Two straps hold a patient's shank to an exoskeleton, and the shin bone lies right under them. Both straps are 60 mm wide and run round the front of the leg at an inner radius of 71 mm, with their middles 82 mm apart. Their free ends lie 81 degrees round from the front. Almost at the front, the steel head of each strap's buckle screw, 12 mm across, stands 0.7 mm proud of the strap's inner face. When the knee drive gives its peak of 100 N m, the shank pushes forward against the straps with about 440 N, as the ankle's free hinge takes the other half of the couple 226 mm lower when the shank is set shortest. That force has to be spread over the shin, and the straps must open and close as one. 120 a year, worn over clothing.

Between the straps there is a 22 mm gap, and their edges would press into the shin. One pad under both bridges the gap and ties them together, so the therapist handles a single flap.

It is cloth with a foam core, 5 mm thick and 130 mm high, which keeps it inside the straps' outer edges: it sits 3 mm below their common middle, which leaves 9 mm at the top and 3 mm at the bottom. It is shaped to an outer radius of 71 mm to lie against them without folds, and its foam gives way to the two screw heads and covers them. It runs from 35 degrees on one side of the front to 80 on the other, where it stops just short of the straps' free ends.

Seen from the front it is about 103 mm wide, so at peak the mean pressure is 440/(103 x 130) = 33 kPa, for seconds only. The pad is cut flat, shaped warm over a form, and sewn to both straps.

CAD program (build123d, mm):

```python
"""Shin pad."""

import math
from collections import namedtuple
from build123d import *

Y = Vector(0, 1, 0)


def sin(angle):
    return math.sin(math.radians(angle))


def cos(angle):
    return math.cos(math.radians(angle))


def tan(angle):
    return math.tan(math.radians(angle))


def seat(x, y, z, out, along=None):
    """The place of a hole's mouth or a screw's head; its z points out of the work."""
    return Plane((x, y, z), x_dir=along, z_dir=out).location


COVER_SLOT = 28
Band = namedtuple("Band", "t start heading path width holes", defaults=[()])


def slant_of(item):
    return item[2] if isinstance(item, tuple) and len(item) > 2 else 0


def length_of(item):
    return item[0] * math.radians(abs(item[1])) / cos(slant_of(item)) if isinstance(item, tuple) else item


def edges_of(band):
    return band.width if isinstance(band.width, list) else [(-band.width / 2, band.width / 2)] * (len(band.path) + 1)


def station(band, run):
    """The place on a band after this run: x along it, y to its left."""
    place = Pos(*band.start) * Rot(0, 0, band.heading)
    for item in band.path:
        step = min(run, length_of(item))
        if isinstance(item, tuple):
            radius, slant = math.copysign(item[0], item[1]), slant_of(item)
            place *= Rot(0, slant, 0) * Pos(0, radius, step * sin(slant)) * Rot(0, 0, math.degrees(step * cos(slant) / radius)) * Pos(0, -radius) * Rot(0, -slant, 0)
        else:
            place *= Pos(step, 0)
        run -= step
    return place


def hoop(outer, t, first, last, width, holes=()):
    r = outer - t / 2
    return Band(t, (r * cos(first), r * sin(first)), first + 90, [(r, last - first)], width, [(r * math.radians(a - first), z, d) for a, z, d in holes])


Cuff = namedtuple("Cuff", "radius inset level arm_level height strap_z buckle")
SHANK_CUFF = Cuff(76, 113, -124, -127, 140, 41, 268)
PAD_T = 5
SHIN_PAD = hoop(SHANK_CUFF.radius - PAD_T, PAD_T, 235, 350, 130)
CUT = Mode.SUBTRACT
DOWN = (Align.CENTER, Align.CENTER, Align.MAX)


def drill(seats, d, depth):
    with Locations(*seats):
        Cylinder(d / 2, depth, align=DOWN, mode=CUT)


def point(frame, x=0, y=0, z=0):
    return [round(v, 4) for v in (frame * Pos(x, y, z)).position]


band = SHIN_PAD
slot_from = None

runs = [sum(map(length_of, band.path[:k])) for k in range(len(band.path) + 1)]
slants = [slant_of(before) + slant_of(after) for before, after in zip([0] + band.path, band.path + [0])]

def point(run, side, z=0, slant=0):
    return (station(band, run) * Pos(z * tan(slant), side * band.t / 2, z)).position

def edge_view(start, swell=1):
    with BuildSketch(mode=Mode.PRIVATE) as view:
        with BuildLine():
            for item, a, b in zip(band.path, runs, runs[1:]):
                for side in (-swell, swell) if b > start else ():
                    a = max(a, start)
                    if isinstance(item, tuple):
                        ThreePointArc(point(a, side), point((a + b) / 2, side), point(b, side))
                    else:
                        Line(point(a, side), point(b, side))
            for run in (start, runs[-1]):
                Line(point(run, -swell), point(run, swell))
        make_face()
    return view.sketch

with BuildPart() as strip:
    if isinstance(band.width, list) or any(slants):
        marks = [(run, *edges, slant) for run, edges, slant in zip(runs, edges_of(band), slants)]
        for item, first, last in zip(band.path, marks, marks[1:]):
            steps, sections = 8 if isinstance(item, tuple) else 1, []
            for k in range(steps + 1):
                run, low, high, slant = (u + (v - u) * k / steps for u, v in zip(first, last))
                sections.append(Face(Wire.make_polygon([point(run, side, z, slant) for side, z in ((-1, low), (1, low), (1, high), (-1, high))])))
            loft(sections)
    else:
        extrude(edge_view(0), band.width / 2, both=True)
    if slot_from:
        extrude(edge_view(slot_from, 2), COVER_SLOT / 2, both=True, mode=CUT)
    for run, z, d in band.holes:
        drill([station(band, run) * seat(0, band.t, z, Y)], d, 2 * band.t)

result = strip.part
```
